- Function: links the handle of a latch clamp to the two threaded legs of its draw loop.
- Datum: middle of the pin; y along its axis.
- Handle: two 2 mm cheeks, from y = ±2.15 to ±4.15, with rounded ends of 6 mm radius about the axis. Their holes are made to suit, and the pin turns in them.
- Legs: M4 threads, crossing the axis at right angles at y = ±10. They slide through when the reach is set.
- Nuts: M4, 7 mm across flats and 8.1 mm across corners, tightened against the pin from front and rear.
- Load: 835 N from each leg. Closed, the pin also rests on the base at y = 0 with about 117 N.
- Room: 28.5 mm overall width.
- Wet outdoor use; 100,000 needed yearly.

The legs pull outside the cheeks, so the pin works as a beam: 835 N × (10 - 3.15) mm = 5,720 N mm. At 7 mm diameter that gives 170 MPa. At 6 mm it would be 270 MPa, above the 205 MPa or so at which soft 304 yields.

The stock is 304 wire drawn to 7 mm, so the running surface needs no turning. A header cuts it off and squares the ends, which have 0.3 mm chamfers. Both 4.2 mm cross holes are then drilled in one jig, which keeps them parallel and 20 mm apart. They leave 1.4 mm of metal on each side.

The pin is 28.5 mm long, so it reaches just past the nut corners at y = ±14.04. It needs no shoulders: the legs and nuts on either side of the cheeks keep it from sliding out.

The model, in OpenSCAD:

```openscad
// Cross pin, centred on the origin. Its axis, y in the brief, lies along z here.

$fn = 96;

PIN_D = 7;
PIN_LENGTH = 28.5;
PIN_CHAMFER = 0.3;
LEG_HOLE = 4.2;
LEG_PITCH = 20;

module pin_body() {
    r = PIN_D / 2;
    h = PIN_LENGTH / 2;
    rotate_extrude()
        polygon([
            [0, -h],
            [r - PIN_CHAMFER, -h],
            [r, -h + PIN_CHAMFER],
            [r, h - PIN_CHAMFER],
            [r - PIN_CHAMFER, h],
            [0, h]
        ]);
}

difference() {
    pin_body();
    for (z = [-LEG_PITCH / 2, LEG_PITCH / 2])
        translate([0, 0, z])
            rotate([0, 90, 0])
                cylinder(d = LEG_HOLE, h = 2 * PIN_D, center = true);
}
```
